- The fixed half of a solar panel's hinge on a satellite; it also stops the panel at 145° and carries its locks.
- Datum: the axle's middle. y runs along the axle, the folded panel lies toward −x, z points outward.
- Skin at z = −4.8. It ends on a line at 22° to the axle that crosses it at y = 8.
- Threads for M2.5 screws in the body at (−16, 27) and (−18, −11).
- Axle 2.96 mm, nuts outside y = ±32. The moving half fills y = ±25.9 with 3 mm radius knuckles; folded, its underside is at z = −2.6.
- Two springs each rest a leg at z = −2.8.
- Two M5 × 0.5 lock plungers point at the axle at y = ±3.2, z = −0.5.
- A 4 mm square switch, 3 mm high with its button, stands on the skin at (−14, 8); the folded moving half presses it. Its lead and the panel's, up to 0.8 mm thick, pass underneath to a window in the skin at about (−9, −21).
- The opening panel strikes with 0.8 N m. Vacuum, no grease. Four a year.

Phosphor bronze runs dry on a steel axle, so the leaf needs no bushes. It is milled from bar, and the 3 mm bore is reamed from both ends in one jig to keep the two knuckles in line.

The plate is 2 mm thick, so its top at −2.8 is just what the spring legs want. The moving knuckles reach down to −3.0, so a strip under the axle is cut 0.6 mm deeper. The fixed knuckles stand at y = 26 to 32, as far apart as the nuts allow.

Beyond the axle a 16 mm wide boss holds both plungers in 7.7 mm of thread. It overhangs the skin's end, so gussets spread its root. Its upper edge is milled off at 145° as the stop: a strip about 1.2 × 16 mm, 4.6 mm from the axis. The blow gives 170 N there, 9 MPa.

A 5 mm window clears the switch, and grooves 1 mm deep take the leads.

The model, in CadQuery:

```python
"""Body leaf."""

import math

import cadquery as cq

CLEAR = {1.6: 1.8, 2: 2.4, 2.5: 2.9, 3: 3.2}  # ISO 273
SINK = 2.24  # ISO 10642 head, in diameters
SIDE = 100
RAIL_T = 1.6
SKIN = SIDE / 2 - RAIL_T
HINGE_Z = 53.2
OPEN = 145
BASE_Z = SKIN - HINGE_Z
AXLE_D = 3
KNUCKLE_R = 3
FIXED_KNUCKLE = (26, 32)
SWING = 3.3  # room round the axle for the other leaf
LEAF_T = 2
RELIEF = 0.6
FIXED_OUTLINE = [(3, 32), (-3, 32), (-11, 39), (-24, 31), (-24, -24), (-12, -38), (-3, -32), (3, -32)]
LEAF_SCREWS = [(-16, 27), (-18, -11)]  # the first into the end panel of the satellite's body, the second into a nut in its skin
SCREW_D = 2.5
TOOL_R = 1.3
BOSS_X, BOSS_W, GUSSET = 11, 16, 26
LOCK_Y = 3.2
LOCK_Z = -0.5
PLUNGER_D = 5
TACT_AT = (-14, 8)
TACT_WINDOW = 5
LEAD_GROOVE, SWITCH_WAY, WING_WAY = (2.4, 1), [TACT_AT, (-10.5, -16.5)], [(-21, -32), (-8.5, -26)]  # under this leaf, to the window in the skin


def block(x, y, z):
    """A box from its three spans."""
    return cq.Workplane(origin=(x[0], y[0], z[0])).box(x[1] - x[0], y[1] - y[0], z[1] - z[0], centered=False)


def both(span):
    return span, (-span[1], -span[0])


base = cq.Workplane("XY", origin=(0, 0, BASE_Z))
top = cq.Workplane("XY", origin=(0, 0, BASE_Z + LEAF_T))

gusset = base.polyline(
    [(KNUCKLE_R, -GUSSET), (BOSS_X, -BOSS_W / 2), (BOSS_X, BOSS_W / 2), (KNUCKLE_R, GUSSET)]
).close().extrude(LEAF_T)

# the face on which the open leaf stops
stop = block((-BOSS_X, 0), (-BOSS_W, BOSS_W), (-SWING, 0)).rotate((0, 0, 0), (0, 1, 0), OPEN)

leaf = (
    cq.Workplane("XY", origin=(0, 0, BASE_Z))
    .polyline(FIXED_OUTLINE).close().extrude(LEAF_T)
    .union(gusset)
    .union(block((SWING, BOSS_X), (-BOSS_W / 2, BOSS_W / 2), (BASE_Z, KNUCKLE_R)))
    .cut(block(
        (-SWING, SWING),
        (-FIXED_KNUCKLE[0], FIXED_KNUCKLE[0]),
        (BASE_Z + LEAF_T - RELIEF, BASE_Z + LEAF_T),
    ))
    .cut(stop)
)

for span in both(FIXED_KNUCKLE):
    knuckle = cq.Workplane("XZ", origin=(0, span[1], 0)).circle(KNUCKLE_R).extrude(span[1] - span[0])
    leaf = leaf.union(block((-KNUCKLE_R, KNUCKLE_R), span, (BASE_Z, 0))).union(knuckle)

axle = cq.Workplane("XZ").circle(AXLE_D / 2).extrude(FIXED_KNUCKLE[1], both=True)
lock_taps = (
    cq.Workplane("YZ", origin=(BOSS_X, 0, LOCK_Z))
    .pushPoints([(-LOCK_Y, 0), (LOCK_Y, 0)])
    .circle(PLUNGER_D / 2)
    .extrude(-(BOSS_X - SWING))
)
tact_window = (
    cq.Workplane("XY", origin=(*TACT_AT, BASE_Z))
    .box(TACT_WINDOW, TACT_WINDOW, LEAF_T, centered=(True, True, False))
    .edges("|Z").fillet(TOOL_R)
)

leaf = (
    leaf.cut(axle)
    .cut(lock_taps)
    .copyWorkplane(top)
    .pushPoints(LEAF_SCREWS)
    .cskHole(CLEAR[SCREW_D], SINK * SCREW_D, 90)
    .cut(tact_window)
)

for (x0, y0), (x1, y1) in (SWITCH_WAY, WING_WAY):
    groove = (
        cq.Workplane("XY", origin=((x0 + x1) / 2, (y0 + y1) / 2, BASE_Z))
        .slot2D(
            math.hypot(x1 - x0, y1 - y0) + LEAD_GROOVE[0],
            LEAD_GROOVE[0],
            math.degrees(math.atan2(y1 - y0, x1 - x0)),
        )
        .extrude(LEAD_GROOVE[1])
    )
    leaf = leaf.cut(groove)

result = leaf
```
